- Soft mount between a servo's ear and its tray; one at each of four ear corners, 400,000 a year in all.
- Datum: the mounting hole's axis, at the ear's mid-thickness. x points to the ear's side, y to its free end.
- Ear: stiff plastic, 2.4 mm thick. Side edge at x 3.85, end at y 1.7, corner radius 0.6.
- Seat in the ear: Ø4.5, open toward the end through a mouth 3.8 wide.
- A metal tube of Ø3.0 passes through along the axis.
- The case wall stands at y −4.5, and a fixed tongue at x −3.8.
- Up to 20 N sideways and 30 N along the axis, plus engine vibration.
- It must stay on the ear when the servo is out of its tray. Left and right corners are mirrored.
- Oily exhaust, spray, −10 to 50 °C.

Vibration and oil point to nitrile rubber, and 400,000 pieces a year justify a multi-cavity rubber mould.

A plain ring could slip out of the open seat. I make a pocket that slides over the ear's corner instead. Its neck squeezes through the 3.8 mm mouth into the 4.5 mm seat, and the walls round the corner stop it turning.

The block is 8.5 x 6.5 x 4.0 mm. That puts 0.8 mm of rubber above and below the ear and about 0.9 mm beyond its edges, so no hard plastic touches the tray. It is offset outward, which keeps it clear of the tongue, and toward the case, where it still clears the wall by 0.65 mm.

The shape is symmetrical about its mid-plane. Turned over, the same piece fits the mirrored corner, so one mould serves all four.

The bore is 2.9 mm and holds the 3.0 mm tube by its own grip. Outer edges are rounded by 0.3 mm.

The model, in OpenSCAD:

```openscad
// Grommet. A rubber pocket that slides over the ear's corner; its neck snaps into the seat. Turned over, it serves the other side.

$fn = 96;
eps = 0.01;

mount_x = 5.0;
mount_y = 23.6;
seat_d = 4.5;  // inside the grommets
seat_mouth = 3.8;
ear_t = 2.4;
ear_w = 17.7;  // inside the grommets
ear_end = 25.3;
grommet_w = 8.5;
grommet_l = 6.5;
grommet_h = 4.0;
grommet_r = 0.6;
grommet_edge_r = 0.3;
grommet_offset = [0.5, -0.6];  // its middle from its hole: outward, and toward the case
eyelet_d = 3.0;
eyelet_grip = 0.1;

module rounded_rectangle(w, l, r) {
    offset(r = r)
        square([w - 2 * r, l - 2 * r], center = true);
}

// An upright round post with rounded rims
module corner_post(r, h, edge_r) {
    rotate_extrude()
        intersection() {
            rounded_rectangle(2 * r, h, edge_r);
            translate([0, -h / 2 - eps])
                square([r + eps, h + 2 * eps]);
        }
}

module body() {
    translate(grommet_offset)
        hull()
            for (x = [-1, 1], y = [-1, 1])
                translate([x * (grommet_w / 2 - grommet_r), y * (grommet_l / 2 - grommet_r), 0])
                    corner_post(grommet_r, grommet_h, grommet_edge_r);
}

// the ear's room
module ear_room() {
    linear_extrude(height = ear_t, center = true)
        difference() {
            translate([ear_w / 2 - mount_x - grommet_w, ear_end - mount_y - grommet_l])
                rounded_rectangle(2 * grommet_w, 2 * grommet_l, grommet_r);
            circle(d = seat_d);
            translate([-seat_mouth / 2, 0])
                square([seat_mouth, seat_d]);
        }
}

difference() {
    body();
    ear_room();
    cylinder(d = eyelet_d - eyelet_grip, h = grommet_h + 2 * eps, center = true);
}
```
